Design the rear end wall of a robot track's carriage. It closes the end above the rails, carries a dust cover's frame, and takes the blow when a runaway carriage meets the shock absorber.

From the centre line (y) and the bench (z):
- Carriage plate's end: 200 wide, z 63 to 95, with M6 threads at y ±78, z = 86.
- Absorber: axis y = 0, z = 44, rod 10 across, nose 27 across; pushes toward the plate with 5 kN.
- Passing through at 1 m/s: rails at y ±63, 23 wide, up to z = 50; a rack from y = -37.8 to -13.8, up to z = 56. The bed's top is at z = 36, but between y = -20 and 49 it is sunk to 12.
- Cover frame: flange 1.5 thick and 11.5 deep on top, flush at z = 95; inside bend radius 1; M4 at y ±55, 6.5 from the outer face.

Dusty and dry. 300 a year.

The absorber strikes 19 mm below the plate's lower edge, so the wall tries to tip about that edge. The M6 screws are 23 mm above it: 5,000 × 19/23 = 4.1 kN, or 2.1 kN each.

The blow lands on a tongue 46 mm wide, from y = -10 to 36, that reaches down to z = 34. Its flank passes the rack with 3.8 mm to spare. The radius at its root is the tight spot: it passes the rack's top corner with 0.7 mm, of which the play in the M6 holes can take 0.3. Taken on the tongue's width alone, 12 mm of 6061 sees 95,000 / 1,104 = 86 MPa at the plate's edge.

On each side of the tongue a window up to z = 57 lets the rack and rails through, with 5.5 mm corner radii where the tongue joins. The outer legs end at z = 38, 2 mm above the bed.

The top lies at 93.5, so the frame's flange comes flush. A 1 mm chamfer clears its bend, and two M4 threads 9 deep hold it. It is milled from flat bar.

The model, in CadQuery:

```python
"""Apron: the carriage's rear end wall, drawn lying on its outer face. x is the brief's -y, y is its z, and z runs from the outer face toward the carriage plate."""

import cadquery as cq

WIDTH = 200
HEIGHT = 95
APRON_T = 12
PLATE_Z = 63
SKIRT_H = 25
APRON_SCREWS = [(-78, 86), (78, 86)]
APRON_SINK = 7
TONGUE_Y, TONGUE_Z = (-10, 36), 34
APRON_WINDOW_Y, APRON_WINDOW_Z, APRON_R = 76, 57, 5.5
FRAME_T = 1.5
FRAME_R = 1
FRAME_SCREWS, FRAME_SCREW_X, FRAME_THREAD = (-55, 55), 6.5, 9
PITCH = {3: 0.5, 4: 0.7, 5: 0.8, 6: 1, 8: 1.25}
CORE = {3: 2.5, 4: 3.3, 5: 4.2, 6: 5, 8: 6.8}
CLEAR = {3: 3.4, 4: 4.5, 5: 5.5, 6: 6.6, 8: 9}
SINK = {3: 6.5, 4: 8, 5: 10, 6: 11, 8: 15}

FLANGE_Z = HEIGHT - FRAME_T
APRON_FOOT = PLATE_Z - SKIRT_H

# Corners: the tongue, and a window each side of it for the rails and the rack.
w, (near, far) = WIDTH / 2, TONGUE_Y
corners = [
    (-w, FLANGE_Z), (w, FLANGE_Z), (w, APRON_FOOT),
    (APRON_WINDOW_Y, APRON_FOOT), (APRON_WINDOW_Y, APRON_WINDOW_Z),
    (-near, APRON_WINDOW_Z), (-near, TONGUE_Z), (-far, TONGUE_Z), (-far, APRON_WINDOW_Z),
    (-APRON_WINDOW_Y, APRON_WINDOW_Z), (-APRON_WINDOW_Y, APRON_FOOT), (-w, APRON_FOOT),
]

apron = (
    cq.Workplane("XY")
    .polyline(corners).close()
    .extrude(APRON_T)
    # the lower corners of the tongue and the windows
    .edges("|Z")
    .filter(lambda e: e.Center().y < APRON_WINDOW_Z - 1 and abs(e.Center().x) < w - 1)
    .fillet(1)
    # the upper corners of the windows
    .edges("|Z")
    .filter(lambda e: abs(e.Center().y - APRON_WINDOW_Z) < 1e-3)
    .fillet(APRON_R)
)

# Room for a bellows frame's bend, and the threads for its screws.
# Blind threads, drilled three pitches deeper.
frame_screws = [(x, FRAME_SCREW_X) for x in FRAME_SCREWS]
apron = (
    apron.edges("|X and >Y and <Z").chamfer(FRAME_R)
    .copyWorkplane(cq.Workplane("XZ", origin=(0, FLANGE_Z, 0)))
    .pushPoints(frame_screws).circle(4 / 2).cutBlind(FRAME_THREAD)
    .pushPoints(frame_screws).circle(CORE[4] / 2).cutBlind(FRAME_THREAD + 3 * PITCH[4])
)

# Clearance holes with room for a cap screw's head, sunk from the outer face.
apron = (
    apron.copyWorkplane(cq.Workplane("XY"))
    .pushPoints(APRON_SCREWS).circle(SINK[6] / 2).cutBlind(APRON_SINK)
    .pushPoints(APRON_SCREWS).circle(CLEAR[6] / 2).cutBlind(APRON_T)
)

result = apron
```
